Two idle rollers turn a grinder's belt round the ends of a flat platen; 600 are needed a year.

The belt is 100 mm wide, runs at 27 m/s and loads each roller with up to about 500 N. The platen's face lies 40.5 mm in front of the roller's axis, and the belt should come onto it from 1 to 2 mm behind. Other wheels centre the belt.

Each roller turns on two sealed ball bearings, 17 x 40 x 12 mm, good for 11,000 rpm. On the fixed axle their inner rings are clamped against a 68 mm spacer of 22 mm outside diameter. The bearings sit symmetrically about the belt's middle, and only their outer rings may touch the roller. Grinding warms the roller by some 40 °C, and the outer rings must not creep then.

The platen's face sets the diameter: 78 mm puts the roller 1.5 mm behind it. At 27 m/s that means 6,650 rpm, well under the bearings' limit. The roller is turned from 6061-T6 aluminium, which keeps the spinning mass low. The face is 102 mm wide and plain, as the belt is centred elsewhere.

Each bearing seat is 39.97 mm in diameter. Warming by 40 °C opens aluminium about 0.018 mm more than the steel ring, so some of the 0.03 mm press remains; retaining compound backs it up.

The seats' shoulders are 68 mm apart, the same as the spacer, so clamping the inner rings puts no side load on the balls. Next to each shoulder a 34 mm relief, 1.5 mm deep, keeps the inner ring and seal from rubbing. The 25 mm bore clears the spacer by 1.5 mm all round. The bearings sit 5 mm inside the ends.

The model, in OpenSCAD:

```openscad
// Roller.

$fn = 96;

FACE_W = 102;
ROLLER_D = 78;
BEARING_OD = 40;
BEARING_W = 12;
SEAT_D = BEARING_OD - 0.03;
SINK = 5;
RELIEF_D = 34;
RELIEF = 1.5;
WHEEL_BORE = 25;

// A wheel's running face, with its edges broken.
TREAD = [
    [ROLLER_D / 2 - 1, 0],
    [ROLLER_D / 2, 1],
    [ROLLER_D / 2, FACE_W - 1],
    [ROLLER_D / 2 - 1, FACE_W]
];

SEAT = [
    [SEAT_D / 2 + 1, 0],
    [SEAT_D / 2, 1],
    [SEAT_D / 2, SINK + BEARING_W],
    [RELIEF_D / 2, SINK + BEARING_W],
    [RELIEF_D / 2, SINK + BEARING_W + RELIEF],
    [WHEEL_BORE / 2, SINK + BEARING_W + RELIEF]
];

// A profile of (radius, z) corners, revolved about z.
rotate_extrude()
    polygon(concat(
        TREAD,
        [for (p = SEAT) [p[0], FACE_W - p[1]]],
        [for (i = [len(SEAT) - 1 : -1 : 0]) SEAT[i]]
    ));
```
